A gantry's bridge is pulled along by two endless toothed belts, and each needs a part that ties the belt to the bridge's 12 mm base plate. Datum: the plate's underside, above the middle of the belt.

- Belt: HTD 5M, 15 mm wide, back 1.65 mm thick, teeth 2.1 mm high. Its back runs against the plate's underside with the teeth facing down.
- Four M4 x 16 screws come down through the plate at 12.5 mm each side of the belt's middle and ±20 mm along it. Their heads seat 7.5 mm above the underside.
- Pull along the belt: up to 250 N, either way, without slip.
- The belt's lower run passes 30 mm below the plate.
- 240 pieces a year.

Squeezing a smooth belt would leave 250 N to friction on rubber, so the belt's own teeth take the pull. Ten full grooves at 5 mm pitch leave 25 N for each tooth.

The block is milled from 6061 plate, 36 x 56 x 9 mm. A channel 17 mm wide and 1.65 mm deep takes the belt's back, so the block is meant to close on the base plate just as the belt is held. The grooves go 2.1 mm deeper and are 3.4 mm wide. That leaves 5.25 mm of metal under them.

With these ten alone, the block couldn't close. The belt's next teeth stand at ±27.5 mm, and about 2 mm of each would lie over the channel's bare floor, which has no room for its 2.1 mm of height. So there is one more groove at each end, at ±27.5 mm, as wide and deep as the rest and open at the block's end. The pull is reckoned on the ten full grooves only.

The screws reach 8.5 mm below the base plate. A thickness of 9 mm therefore uses all their thread, and nothing sticks out toward the lower run. The four holes are tapped M4 right through, so no loose nuts are needed under the table. They stand outside the channel with 2 mm of wall, and the belt needs no holes.

The part in build123d (millimetres):

```python
"""Y belt clamp. Its grooves take the belt's teeth; z = 0 is the base plate's underside."""

import math
from build123d import *

UP = (0, 0, 1)
RIGHT = (1, 0, 0)
BACK = (0, 1, 0)
CUT = Mode.SUBTRACT


def grid(us, vs):
    return [(u, v) for u in us for v in vs]


def both(u, middle=0):
    return middle - u, middle + u


def row(count, pitch, middle=0):
    return [middle + (k - (count - 1) / 2) * pitch for k in range(count)]


def facing(point, way, across=None):
    """A place whose z looks the given way."""
    return Location(Plane(origin=point, z_dir=way, x_dir=across or (BACK if abs(way[0]) == 1 else RIGHT)))


def on(way, level, spots):
    """Places on the face that looks that way from that level; a spot gives the two other coordinates, in the order x, y, z."""
    k = [abs(v) for v in way].index(1)
    return [facing((*spot[:k], level, *spot[k:]), way) for spot in spots]


BELT_W = 15
Y_PULLEY = (20, 5, 30.7)
Y_BELT_T = 1.65
Y_TOOTH = 2.1
CLAMP_BOLTS = grid(both(12.5), both(20))


def block(xs, ys, zs, mode=Mode.ADD):
    """A box between two limits on each axis."""
    with Locations(tuple((a + b) / 2 for a, b in (xs, ys, zs))):
        Box(*(abs(b - a) for a, b in (xs, ys, zs)), mode=mode)


def boss(d, low, high, places=(Location(),), mode=Mode.ADD):
    """A cylinder along the z of each place."""
    with Locations(*[place * Pos(0, 0, (low + high) / 2) for place in places]):
        Cylinder(d / 2, abs(high - low), mode=mode)


def holes(places, d, depth):
    boss(d, -depth, 0, places, CUT)


def outline(corners):
    """A face through corners (u, v), or (u, v, radius) where they are rounded."""
    spots, edges = [], []
    for before, here, after in zip(corners[-1:] + corners[:-1], corners, corners[1:] + corners[:1]):
        p, radius = Vector(*here[:2]), here[2] if len(here) > 2 else 0
        a, b = (Vector(*before[:2]) - p).normalized(), (Vector(*after[:2]) - p).normalized()
        half = math.radians(a.get_angle(b)) / 2
        spots.append((p + a * (radius / math.tan(half)), p + (a + b).normalized() * (radius / math.sin(half) - radius), p + b * (radius / math.tan(half))) if radius else (p,))
    for here, after in zip(spots, spots[1:] + spots[:1]):
        if len(here) > 1:
            edges.append(Edge.make_three_point_arc(*here))
        if (after[0] - here[-1]).length > 1e-6:
            edges.append(Edge.make_line(here[-1], after[0]))
    return Face(Wire(edges))


def oblong(us, vs, radius=0):
    return [(us[0], vs[0], radius), (us[1], vs[0], radius), (us[1], vs[1], radius), (us[0], vs[1], radius)]


def prism(axis, corners, limits, mode=Mode.ADD, spots=((0, 0),)):
    """An outline extruded along "x", "y" or "z" between two limits; its corners give the two other coordinates, in the order x, y, z."""
    plane = {"x": Plane.YZ.offset(min(limits)), "y": Plane.XZ.offset(-max(limits)), "z": Plane.XY.offset(min(limits))}[axis]
    with BuildSketch(plane) as sketch:
        with Locations(*spots):
            add(outline(corners))
    extrude(sketch.sketch, amount=abs(limits[1] - limits[0]), dir=plane.z_dir, mode=mode)


def slots(axis, spots, along, across, limits):
    prism(axis, oblong(both(along / 2), both(across / 2), min(along, across) / 2), limits, CUT, spots)


with BuildPart() as part:
    prism("z", oblong(both(18), both(28), 2), (-9, 0))
    block(both(BELT_W / 2 + 1), both(28), (-Y_BELT_T, 0), CUT)
    slots("z", grid([0], row(12, Y_PULLEY[1])), BELT_W + 2, 3.4, (-Y_BELT_T - Y_TOOTH, 0))  # the outer two are open at the block's ends
    holes(on(UP, 0, CLAMP_BOLTS), 4, 9)

result = part.part
```
